This piece passes a lever's push into a contact spring.

- Datum: the vertical axis of a 14 mm round shank. The piece travels 8.5 mm; the shank goes with it except for the last 2 mm, when the piece slides along it.
- Below it: a compression spring, 28 mm outside, 5 mm wire, up to 1,420 N.
- Above it: a 20 mm round nut that rests on the piece. Nut face and spring seat are 14 mm apart.
- Two lever arms press down, one each side, 17 to 20 mm from the axis. They rock about 17° and slide slightly.
- Two lifting horns reach in from the sides, 22 to 27 mm from the axis. They pull the piece up if the electrical contacts stick.
- Side walls stand 39 mm from the axis.
- Indoors, greased at service, 6,000 a year.

The levers and horns need round, hard surfaces, while the spring and nut need flat ones. A turned piece with two milled flats gives both.

The 30 mm middle is 33 mm long, so it fits between arms 34 mm apart. Flats bring it to the required 14 mm. They are 26.5 mm wide, which supports the spring's 23 mm mean diameter although its outer edge overhangs slightly. A 14.25 mm cross hole slides on the shank.

The 7.94 mm pins are 11.5 mm long and reach 28 mm from the axis, past the horns. Each arm presses with 710 N only 2 mm from the shoulder: 710 × 2/49 = 29 MPa in bending. Wear therefore matters more than strength, so I use 16MnCr5, case-hardened, with ground pins.

The part in FreeCAD (millimetres):

```python
"""Trunnion, lying on its side: z runs along the pins from the end of one, and the shank's vertical axis is along x at z = 28."""

import FreeCAD as App
import Part
from FreeCAD import Vector

RUN = 0.06
EDGE = 0.5
BLOCK = 14  # across the flats

TRUNNION_STEPS = [(8 - RUN, 11.5), (30, 33), (8 - RUN, 11.5)]


def profile(steps, edges=(EDGE, EDGE)):
    """The outside of a stepped shaft as (radius, z), with a chamfer at each end."""
    points, z = [], 0
    for d, length in steps:
        points += [(d / 2, z), (d / 2, z + length)]
        z += length
    (first, _), (last, _), (a, b) = points[0], points[-1], edges
    return [(first - a, 0), (first, a), *points[1:-1], (last, z - b), (last - b, z)]


def length(steps):
    return sum(step[1] for step in steps)


def revolved(points):
    corners = [(0, points[0][1]), *points, (0, points[-1][1])]
    wire = Part.makePolygon([Vector(r, 0, z) for r, z in corners + corners[:1]])
    return Part.Face(wire).revolve(Vector(0, 0, 0), Vector(0, 0, 1), 360)


piece = revolved(profile(TRUNNION_STEPS))

# flats
z0, z1 = 10.5, 45.5
for x in (BLOCK / 2, -BLOCK / 2 - 40):
    piece = piece.cut(Part.makeBox(40, 60, z1 - z0, Vector(x, -30, z0)))

# cross hole
middle = length(TRUNNION_STEPS) / 2
piece = piece.cut(Part.makeCylinder(14.25 / 2, 2 * BLOCK, Vector(BLOCK, 0, middle), Vector(-1, 0, 0)))

result = piece
Part.show(result)
```
